This piece ends the swivel travel of a welding robot and must absorb one full-speed run of 350 J; it may be scrapped afterwards. It sits in a pocket of the aluminium base, 92.3 mm long across the swivel's radius and 37.4 mm wide with 6.1 mm corners, centred 127.5 mm from the swivel axis. The pocket floor is the datum and has two M8 threads 76 mm apart. A steel dog finger, 16 mm wide and spanning radii of 119 to 136 mm, comes round 37 mm above the floor. The turning skirt passes at 47 mm. Urethane pads 2 mm thick go on both struck faces, and the arm must swing 170 degrees each way before touching. A lid 34 to 36 mm up leaves 21 mm to each side of the middle. We need 400 a year.

The stop has to bend rather than break, so I choose ductile S355, sawn from 50 x 25 mm flat bar and milled in one set-up. Its shape is an upside-down T. The tower is 18 mm wide and 25 mm deep, and yields at 345 × 25 × 18² / 4 = 699 Nm, since S355 of this thickness is sure of only 345 MPa. It takes 350 J in 0.50 rad, or 29 degrees. Leaning that far, it may just touch the lid's edge, which is only 2 mm thick.

Half the tower, a pad and half the finger make 19 mm, which puts contact at 170.8 degrees. A 4 mm fillet at each root keeps a crack from starting there.

The wings are 92 mm long overall, so the pocket's end walls take the sideways blow after 0.15 mm. They are 14 mm thick, with 9 mm holes for screws that hold the piece down. The top is at 46 mm, 1 mm under the skirt.

The part in CadQuery (millimetres):

```python
"""Swivel stop. Its wings lie in a pocket of the base, whose walls take the blow; the screws only hold it down.
The origin is on the swivel's axis, 150 mm below the pocket's floor; z points up."""

import cadquery as cq

CLEAR = {3: 3.4, 4: 4.5, 5: 5.5, 6: 6.6, 8: 9, 12: 14}
STOP_X = 127.5
STOP_T = 25
STOP_SEAT = 150
STOP_WING = (46, 14)
STOP_TOWER = (9, 196)

STOP_BOLTS = [(0, side * (STOP_WING[0] - 8)) for side in (-1, 1)]
STOP_ROOT = 4
STOP_SHOULDER = STOP_SEAT + STOP_WING[1]

wings = (
    cq.Workplane("XY", origin=(STOP_X, 0, STOP_SEAT))
    .rect(STOP_T, 2 * STOP_WING[0])
    .extrude(STOP_WING[1])
)
tower = (
    cq.Workplane("XY", origin=(STOP_X, 0, STOP_SEAT))
    .rect(STOP_T, 2 * STOP_TOWER[0])
    .extrude(STOP_TOWER[1] - STOP_SEAT)
)
roots = cq.selectors.BoxSelector(
    (STOP_X - 1, -STOP_TOWER[0] - 1, STOP_SHOULDER - 1),
    (STOP_X + 1, STOP_TOWER[0] + 1, STOP_SHOULDER + 1),
)
stop = wings.union(tower).edges("|X").edges(roots).fillet(STOP_ROOT)

# screws
screws = (
    cq.Workplane("XY", origin=(STOP_X, 0, STOP_SEAT - 1))
    .pushPoints(STOP_BOLTS)
    .circle(CLEAR[8] / 2)
    .extrude(STOP_WING[1] + 2)
)

result = stop.cut(screws)
```
